A safety shutter slides up and down in front of a fixed screen, and covers the live contacts when the breaker is withdrawn. Four guides on the screen must keep it close and let it slide freely by 25 mm.

Depths are from the screen's front face. The shutter is a polycarbonate sheet, 2.1 thick, with its rear face 0.2 off the screen. Its upright slots are 8.4 wide on the left and 10 on the right, where it may grow with heat. When it is shut, the upper ends of the left slots come down on their guides; springs pull with about 5 N.

The screen has a 4.5 mm hole at each guide and a plastic post behind it. With the breaker connected, its rear face stands 3.5 in front of the screen. It has a recess there for each guide, 16 in diameter and 6 deep.

No grease, please: dust would stick to it. We need 12,000 a year.

The guide is a small flanged bush, screwed through the screen into the post. Acetal slides on polycarbonate without grease, and 12,000 a year pay for a mould.

The neck is 8 mm in diameter, which leaves 0.4 in the left slots. It is 2.5 long for a sheet of 2.1. When the screw is tight, the flange therefore stops on the neck and not on the shutter, which keeps 0.4 mm of play.

The flange is 15 in diameter and 1.5 thick. It laps the wider slots by 2.5 on each side, so the sheet can't slip off, and it enters the breaker's 16 mm recess with 0.5 all round. The whole guide stands 4 mm off the screen. A pan head 3.5 high brings this to 7.5, and the recess's floor is at 9.5.

A 4.5 mm bore passes a 4.2 mm tapping screw. The left necks also carry the closed shutter, but 5 N is little for them.

The part in build123d (millimetres):

```python
"""Shutter guide."""

from build123d import *

CUT = Mode.SUBTRACT


def span(middle, size):
    return (middle - size / 2, middle + size / 2)


def wide(size):
    return span(0, size)


O = (0, 0)
SCREEN_Y = (272.5, 274.5)
SHUTTER_Y = (270.2, 272.3)


def discs(places, d):
    with BuildSketch() as s:
        with Locations(*places):
            Circle(d / 2)
    return s.sketch


def prism(axis, sketch, ends, mode=Mode.ADD, draft=0):
    """Extrudes a sketch in (y, z), (x, z) or (x, y) along the third axis; draft narrows it toward the second end."""
    way = Vector(*(float(axis == a) for a in "xyz"))
    plane = {"x": Plane.YZ, "y": Plane.XZ, "z": Plane.XY}[axis]
    run = way * (ends[1] - ends[0])
    faces = [f if f.normal_at().dot(run) > 0 else -f for f in (Pos(way * ends[0]) * (plane * sketch)).faces()]
    extrude(faces, amount=run.length, taper=draft, mode=mode)


def drill(axis, places, d, ends=wide(1000)):
    prism(axis, discs(places, d), ends, CUT)


def turned(axis, start, *steps):
    """A stepped round on the axis: each step is (diameter, where it ends)."""
    for d, end in steps:
        prism(axis, discs([O], d), (start, end))
        start = end


neck = SCREEN_Y[0] - SHUTTER_Y[0] + 0.2
with BuildPart() as p:
    turned("z", 0, (8, neck), (15, neck + 1.5))
    drill("z", [O], 4.5)

result = p.part
```
